This upright piece supports one side of a hydraulic lift in the end bay of a 10 t carrier. Measure from the corner where the floor meets the lift wall: x towards the end wall, z up.

- Lift wall: x = 0, 250 mm high. End wall: x = 251, 178 mm high.
- A 20 mm shelf, underside at z = 250, reaches x = 110. It brings 9 kN down and a 2.9 kN m moment in this piece's plane.
- The lowered lift beam must rest at z = 320. It covers x = 0 to 105 and puts up to 31 kN here.
- Two M12 proximity switches pass through at x = 40, z = 30 and 110, held by nuts.
- A scanner lead comes through a 40 × 70 slot in the next wall, centred at x = 202, z = 62.
- Cables cross overhead at z = 195 from x = 155 on.

Water and swarf can get into the bay; its floor has a drain on each side of this piece. We need 240 a year.

All the loads lie in one plane, so a flat plate does the job: 12 mm S355, laser-cut with every opening, welded to floor, walls and shelf, and painted with the frame against the wet.

The top stands at 320 mm for the first 110 mm, so the beam lands on the plate's edge: 31,000 / (105 × 12) = 25 MPa. From there the edge slopes down to 168 mm at x = 135 and runs level to the end wall. That passes 27 mm under the cables and still braces the end wall over most of its height.

The shelf's moment is worst just under the shelf, where the plate is 121 mm wide: 2.9 kN m / (12 × 121² / 6) = 99 MPa, even with no help from the lift wall.

The switch holes are 12.5 mm, clear of the M12 bodies. The lead's slot repeats the 40 × 70 mm of the next wall, with 10 mm corners so that no sharp corner meets the cable. Those corners are round only in outline: the laser would still leave a sharp edge on both faces of the plate, and nothing lines the slot. So its edges are chamfered by 1 mm all round on both faces, before the plate is welded in.

The model, in CadQuery:

```python
"""Outer rib. With the holes of the limit switches and the way to the scanner.

Drawn lying flat from the corner of floor and lift wall: x runs to the end wall, y is the height (the brief's z), and z is the plate's thickness.
"""

import cadquery as cq

BAND_LOW = 218
WAIST_Y = 1437
WAIST_T = 6
NICHE_Y = 1320
LIFT_Y = 1220
FLOOR_LOW = 30
FLOOR_T = 10
FLOOR = FLOOR_LOW + FLOOR_T
BAY_Y = WAIST_Y - WAIST_T
MODULE_Y = 880
WELL = 288
WEB_T = 12
LIFT_BAY = MODULE_Y + WELL + WEB_T
SHELF_D = 140
REST_Z = 360
SWITCH_Z = (70, 150)

WAIST_H = BAND_LOW - FLOOR
NICHE_SLOT = (40, 70)
NICHE_SLOT_AT = (62, 62)
SLOT_CHAMFER = 1  # on both faces, so that no sharp edge meets the scanner's lead
RIB_L, RIB_TOP_L = BAY_Y - LIFT_BAY, LIFT_Y + SHELF_D / 2 - LIFT_BAY


def rib_outline():
    """From the lift's wall to the end wall; the lowered beam rests on its top."""
    return (
        cq.Workplane("XY")
        .polyline([(0, 0), (RIB_L, 0), (RIB_L, WAIST_H - 10), (RIB_TOP_L + 25, WAIST_H - 10), (RIB_TOP_L, REST_Z - FLOOR), (0, REST_Z - FLOOR)])
        .close()
    )


slot_x, slot_y = NICHE_Y + NICHE_SLOT_AT[0] - LIFT_BAY, NICHE_SLOT_AT[1]
slot = (
    cq.Workplane("XY")
    .center(slot_x, slot_y)
    .rect(*NICHE_SLOT)
    .extrude(WEB_T)
    .edges("|Z")
    .fillet(10)
)

# The slot's edges in both faces
slot_edges = cq.selectors.BoxSelector(
    (slot_x - NICHE_SLOT[0] / 2 - 1, slot_y - NICHE_SLOT[1] / 2 - 1, -1),
    (slot_x + NICHE_SLOT[0] / 2 + 1, slot_y + NICHE_SLOT[1] / 2 + 1, WEB_T + 1),
)

plate = (
    rib_outline()
    .pushPoints([(LIFT_Y - LIFT_BAY, z - FLOOR) for z in SWITCH_Z])
    .circle(12.5 / 2)
    .extrude(WEB_T)
    .cut(slot)
    .faces("|Z")
    .edges(slot_edges)
    .chamfer(SLOT_CHAMFER)
)

result = plate
```
